We need a strong anchorage on a cross beam for one post of the bracket that carries the cloth frame. The beam is a 100 mm square steel tube with a 3 mm wall and 6 mm outside corners.

The post ends in a flat tab, 130 wide, 66 high and 4.8 mm thick, with two upright slots 10 mm wide at 45 mm either side of its middle. Take the tab's middle as datum; it lies 15 mm above the tube's centre line. One M8 x 16 bolt with a 1.6 mm washer holds the tab, through the slot nearer the machine's middle, 17 mm above datum. The beam is already drilled there to clear the bolt's tip.

The post brings down up to 200 N, and the bolt is undone whenever the frame's height is set. The same bracket has a second post, 580 mm further out and held by two bolts. Dry workshop. 800 a year.

A 3 mm wall gives an M8 bolt barely two and a half threads, and this bolt is loosened often. So I add a plate of S235, 7.9 mm thick, which gives six threads. It is laser-cut, tapped and welded to the beam, then coated with it.

Drawn to 10 kN, the bolt holds the tab by friction with about 1.5 kN at a coefficient of 0.15, against 200 N. But it sits 45 mm off the post's middle, so the 200 N also turns the tab with 9 N m. Friction at a mean radius of some 7 mm resists only about 10 N m, too little to rely on. The bracket's second post keeps this one upright: over 580 mm, 9 N m is a mere 16 N.

The plate is 58 mm high, so its top edge ends where the tube's corner begins and its whole back lies on flat metal. A 3 mm weld along that edge runs onto the start of the corner, which falls away by only 0.8 mm there. Outward it reaches 65 mm, level with the tab's edge. Inward it runs on to 102 mm.

The working thread is 45 mm inward and 17 mm up. A second one lies behind the other slot at the same height, and a spare sits 80 mm inward at mid-height. The beam is not drilled behind these two. The 16 mm bolt stands 1.7 mm out of the plate's back and would strike the wall there before it grips, so a bolt in them must end inside the plate. Behind the slot, through tab and washer, that is an M8 x 12. The tab does not reach the spare; a bolt there may stand at most 7.9 mm out of what it holds.

The part in OpenSCAD (millimetres):

```openscad
// Inner pad.

$fn = 96;

T8 = 7.94;
TAB_W = 130;
TAB_PITCH = 90;
PAD_H = 58;
SPARE_HOLE = 80;
HIGH_BOLT = 17;
HOLE_D = 8;
CORNER_R = 2;
eps = 0.01;

// A rounded rectangle, by its edges.
module patch(x0, x1, y0, y1, r) {
    translate([x0 + r, y0 + r])
        offset(r = r)
            square([x1 - x0 - 2 * r, y1 - y0 - 2 * r]);
}

module pierce(points, d) {
    for (p = points)
        translate([p[0], p[1], -eps])
            cylinder(d = d, h = T8 + 2 * eps);
}

difference() {
    linear_extrude(height = T8)
        patch(-SPARE_HOLE - 22, TAB_W / 2, -PAD_H / 2, PAD_H / 2, CORNER_R);

    pierce([
        [-SPARE_HOLE, 0],
        [-TAB_PITCH / 2, HIGH_BOLT],
        [TAB_PITCH / 2, HIGH_BOLT]
    ], HOLE_D);
}
```
